- Carries one side of a folding shelf on an outdoor stand; two a stand, 40,000 a year.
- Datum: the shelf's pivot axis, on the face beside the shelf's rail. x points outward, y toward the shelf's middle, z up.
- Pivot: a bolt with an 8 mm shoulder and M6 tail. Its 10 mm square nut is welded to the far face. The shoulder must be borne closely, and the tail must find the nut without binding.
- Stop pin: 8 mm, welded in at x −31, z −0.5.
- Rail: slides and swings 1 mm off the datum face.
- Frame: a flat vertical face at 45°. It meets the datum plane at x −46.6 and runs inboard toward +y. M6 bolts lie 12.2 and 62.2 mm along it, at z +1.
- Load, besides the shelf's own weight: 178 N down at the pivot, 153 N up at the pin.
- The key for a leg's bolt passes below the line from (x −10, z −23) to (x 14, z −8).

Two flat faces at 45° have to be joined stiffly, so I fold one piece of 3 mm S235 in a progressive die: one leg flat on the frame, the other beside the rail.

The goods on the shelf bend it by 25 N x 237 mm = 5.9 N·m at the kink. The section there is 32 x 3 mm (512 mm³), which gives 12 MPa in plain bending. Twist and the shelf's own weight add to that; the peak is estimated at 76 MPa, against 235, and is to be tested.

Top lips, 12 mm wide over the bend, stiffen both legs. They turn into the inner side of the kink, where they would collide, so a notch parts them.

The pivot hole is punched at 7.5 mm and opened to 8.2 mm after the nut is welded, in line with its thread. The pin's hole is 8.1 mm. The outer lower corner slopes up, clear of the key.

The part in CadQuery (millimetres):

```python
"""Left bracket. Origin: where the frame's face meets the datum plane, at the pivot's height; the pivot axis lies at x 46.6."""

import math
import cadquery as cq

HEIGHT = 1039
SPREAD = 50
ROOT2 = math.sqrt(2)
PLATE_T = 3
M6_CLEAR = 6.6
FRAME_DEPTH = 26
PAD = 34.2
PAD_S = 169
PAD_L = 70
PAD_BOLTS_S = (146, 196)
PAD_BOLT_Z = 1023
PIVOT_X, PIVOT_Z, BRACKET_Y = 218, 1022, 173
BRACKET_END, BRACKET_LOW, BRACKET_R, BRACKET_TAPER = 230, 1001, 10, 30
HEEL_X, HEEL_Z = 208, 1015  # the outer corner slopes up, out of the way of the driver for the leg's bolt
BRACKET_LIP, LIP_NOTCH = 6, 7  # top lips, parted by a notch at the kink
KINK_X = BRACKET_Y - SPREAD + PAD * ROOT2
KINK_S = KINK_X * ROOT2 - PAD
PIN_BACK = 31
PIN_HOLE = 8.1
PIVOT_HOLE = 8.2
RISE = 1
PIN_X = PIVOT_X - PIN_BACK * math.cos(math.radians(RISE))
PIN_Z = PIVOT_Z - PIN_BACK * math.sin(math.radians(RISE))


def flange(plane, z, t, leg, length):
    """A bend of inner radius t and a straight leg, on the sheet's top edge at height z."""
    c = math.sqrt(0.5)
    return (
        cq.Workplane(plane)
        .moveTo(0, z)
        .threePointArc((2 * t * (1 - c), z + 2 * t * c), (2 * t, z + 2 * t))
        .lineTo(2 * t + leg, z + 2 * t)
        .lineTo(2 * t + leg, z + t)
        .lineTo(2 * t, z + t)
        .threePointArc((2 * t - t * c, z + t * c), (t, z))
        .close()
        .extrude(length)
    )


t, start, inward = PLATE_T, 2 * PLATE_T * math.tan(math.pi / 8), cq.Vector(-1, 1, 0).normalized()
end, foot = BRACKET_END - KINK_X, KINK_S - PAD_S + PAD_L / 2
top, low, toe = HEIGHT - 2 * t - PIVOT_Z, BRACKET_LOW - PIVOT_Z, HEIGHT - FRAME_DEPTH - PIVOT_Z

pivot_plate = (
    cq.Workplane("XZ")
    .polyline([(start, top), (start, low), (HEEL_X - KINK_X, low), (end, HEEL_Z - PIVOT_Z), (end, top)])
    .close()
    .extrude(-t)
    .edges("|Y and (not <X) and (not >Z)")
    .fillet(BRACKET_R)
    .moveTo(PIVOT_X - KINK_X, 0)
    .circle(PIVOT_HOLE / 2)
    .cutBlind(-t)
    .moveTo(PIN_X - KINK_X, PIN_Z - PIVOT_Z)
    .circle(PIN_HOLE / 2)
    .cutBlind(-t)
)

pad_plane = cq.Plane(origin=(0, 0, 0), xDir=inward, normal=(1, 1, 0))
taper_corner = pad_plane.toWorldCoords((BRACKET_TAPER, low)).toTuple()
toe_corner = pad_plane.toWorldCoords((foot, toe)).toTuple()
pad_plate = (
    cq.Workplane(pad_plane)
    .polyline([(start, top), (start, low), (BRACKET_TAPER, low), (foot, toe), (foot, top)])
    .close()
    .extrude(t)
    .edges(cq.selectors.NearestToPointSelector(taper_corner))
    .fillet(BRACKET_R)
    .edges(cq.selectors.NearestToPointSelector(toe_corner))
    .fillet(2 * t)
    .pushPoints([(KINK_S - s, PAD_BOLT_Z - PIVOT_Z) for s in PAD_BOLTS_S])
    .circle(M6_CLEAR / 2)
    .cutBlind(t)
)

kink = (
    cq.Workplane("YZ", origin=(start, 0, low))
    .rect(t, top - low, centered=False)
    .revolve(45, (2 * t, 1), (2 * t, 0))
)

pivot_lip = flange(cq.Plane.named("YZ", origin=(LIP_NOTCH, 0, 0)), top, t, BRACKET_LIP, end - LIP_NOTCH)
pad_lip = flange(
    cq.Plane(origin=inward * foot, xDir=(1, 1, 0), normal=(1, -1, 0)), top, t, BRACKET_LIP, foot - LIP_NOTCH
)

result = pivot_plate.union(kink).union(pad_plate).union(pivot_lip).union(pad_lip)
```
